- Connects a gearmotor's plastic shaft to the wheel of a small indoor car. Datum: the shaft's tip, positive outward.
- Shaft: 5.4 mm, two flats 3.7 mm apart from −8.2 to 0; cored hole 1.8 mm across, 14 mm deep.
- Wheel hub: flat face at +3.9 with a hexagon socket, 6.8 mm across flats there, narrowing by 0.6° a side; it is closed at +14.2 except for a 3.3 mm hole.
- A 2.2 mm tapping screw runs through hub and coupling into the shaft, and clamps all three.
- Gear case face at −9.1. Around the shaft, a fixed plate with a 12 mm hole ends at −7.6.
- Loads: 0.08 N m at stall; 10 N on the wheel, at +11.9.
- The wheel should stay on by itself before the screw is in, and come off by hand later.
- 80,000 a year.

A flatted socket and a hexagon have to line up on one axis, so the piece is moulded in one. Acetal is tough and springs back when the fits are pushed on and off.

It is 21.9 mm long. The shaft's socket is 8 mm deep and stops 1.1 mm short of the gear case. At stall, the flats see about 31 N at each edge, a few MPa. The round body is up to 9 mm across. It passes the 12 mm hole, and limits how far the shaft's 0.95 mm wall can spread round the screw.

The hexagon is 6.7 mm across flats and 10 mm long, with the hub's 0.6° taper. It ends 0.3 mm before the hub's closed end, so the shoulder at +3.9 takes the clamping force.

Plain fits would rattle or jam with moulding tolerances. Both have play, taken up by small ribs that stand 0.045 mm into their mate: four in the socket, three on the hexagon. They are 3 to 4 mm long, short enough to push on by hand.

The model, in CadQuery:

```python
"""Coupling. The origin is in the wheel's middle, 11.9 outward of the shaft's tip, with +z outward. It has a hexagon for the hub, and a socket for the TT shaft, which backs the shaft's wall round the centre screw."""

import math
import cadquery as cq

SHEET = 1.5
FLANGE_X = 47.8  # outer face
FINE_DRAFT = 0.55  # in bores and sockets
LEAD_IN = 0.3
RIB_R, CRUSH = 0.6, 0.045  # crush ribs of the pushed-on fits: radius, and how far each stands into its mate
CASE_HALF = 9.4
SHAFT_D, SHAFT_AF, SHAFT_HALF, SHAFT_FLAT = 5.4, 3.7, 18.5, 8.2  # TT output shaft
GEARBOX_X = FLANGE_X - SHEET - CASE_HALF
HUB_WALL = 1.3
OUTER_FLOOR = 3.6
INNER_FLOOR = 8
COUPLING_D, COUPLING_AF = 9, 6.7
COUPLING_TAPER, HEX_PLAY, SOCKET_PLAY = 0.6, 0.1, 0.2
HEX_RIB_L, SOCKET_RIB_L = 3, 4  # short enough to push on by hand
WHEEL_X = 67.3
WHEEL_Z = WHEEL_X - GEARBOX_X  # along the output shaft


def lean(height, degrees):
    return height * math.tan(math.radians(degrees))


def polar(r, degrees):
    return r * math.cos(math.radians(degrees)), r * math.sin(math.radians(degrees))


def turned(points):
    """Revolves a section of (radius, z) about the z axis."""
    return cq.Workplane("XZ").polyline(points).close().revolve(360, (0, 0), (0, 1))


def post(d, start, end, draft):
    """A round boss or cored hole along z, d across at start and narrowing toward end."""
    return turned([(0, start), (d / 2, start), (d / 2 - lean(abs(end - start), draft), end), (0, end)])


def crush_ribs(places, start, end):
    """Round ribs along z, ramped at end, where their mate comes from."""
    ramp = math.copysign(2 * LEAD_IN, end - start)
    rib = turned([(0, start), (RIB_R, start), (RIB_R, end - ramp), (RIB_R - LEAD_IN, end), (0, end)]).val()
    return cq.Workplane("XY").pushPoints(places).eachpoint(lambda loc: rib.moved(loc))


def motor_section(plane, d, flats):
    """A circle with two flats: x across the round sides, y across the flats."""
    x, y = math.sqrt(d**2 - flats**2) / 2, flats / 2
    return (
        plane.moveTo(-x, -y)
        .lineTo(x, -y)
        .threePointArc((d / 2, 0), (x, y))
        .lineTo(-x, y)
        .threePointArc((-d / 2, 0), (-x, -y))
        .close()
    )


HUB_MEET = OUTER_FLOOR - HUB_WALL  # the closed end of the hub's socket

COUPLING_START = SHAFT_HALF - SHAFT_FLAT + 0.2 - WHEEL_Z
COUPLING_SEAT = SHAFT_HALF - WHEEL_Z
COUPLING_END = HUB_MEET - 0.3

# The coupling's hexagon, narrowing outward
plug = (
    cq.Workplane("XY", origin=(0, 0, -INNER_FLOOR))
    .polygon(6, COUPLING_AF / math.cos(math.radians(30)))
    .extrude(COUPLING_END + INNER_FLOOR, taper=COUPLING_TAPER)
    .faces(">Z")
    .edges()
    .chamfer(0.4)
)
socket = motor_section(
    cq.Workplane("XY", origin=(0, 0, COUPLING_START)), SHAFT_D + SOCKET_PLAY, SHAFT_AF + SOCKET_PLAY
).extrude(COUPLING_SEAT - COUPLING_START, taper=FINE_DRAFT)
lead_in = turned(
    [(0, COUPLING_START), (SHAFT_D / 2 + 0.45, COUPLING_START), (1.8, COUPLING_START + 1), (0, COUPLING_START + 1)]
)

coupling = (
    post(COUPLING_D, -INNER_FLOOR, COUPLING_START, 0.6)
    .union(plug)
    .cut(socket)
    .cut(lead_in)
    .cut(post(2.9, COUPLING_END, COUPLING_SEAT, COUPLING_TAPER))
)

# three ribs on the hexagon and four in the socket keep it on, and keep the wheel from rocking
flat = (COUPLING_AF + HEX_PLAY) / 2 - lean(HEX_RIB_L - 2 * LEAD_IN, COUPLING_TAPER)
hex_places = [polar(flat + CRUSH - RIB_R, 30 + 120 * k) for k in range(3)]
socket_places = [polar(across / 2 - CRUSH + RIB_R, 90 * k) for k, across in enumerate((SHAFT_D, SHAFT_AF) * 2)]
coupling = coupling.union(crush_ribs(hex_places, -INNER_FLOOR, HEX_RIB_L - INNER_FLOOR)).union(
    crush_ribs(socket_places, COUPLING_SEAT, COUPLING_SEAT - SOCKET_RIB_L)
)

result = coupling
```
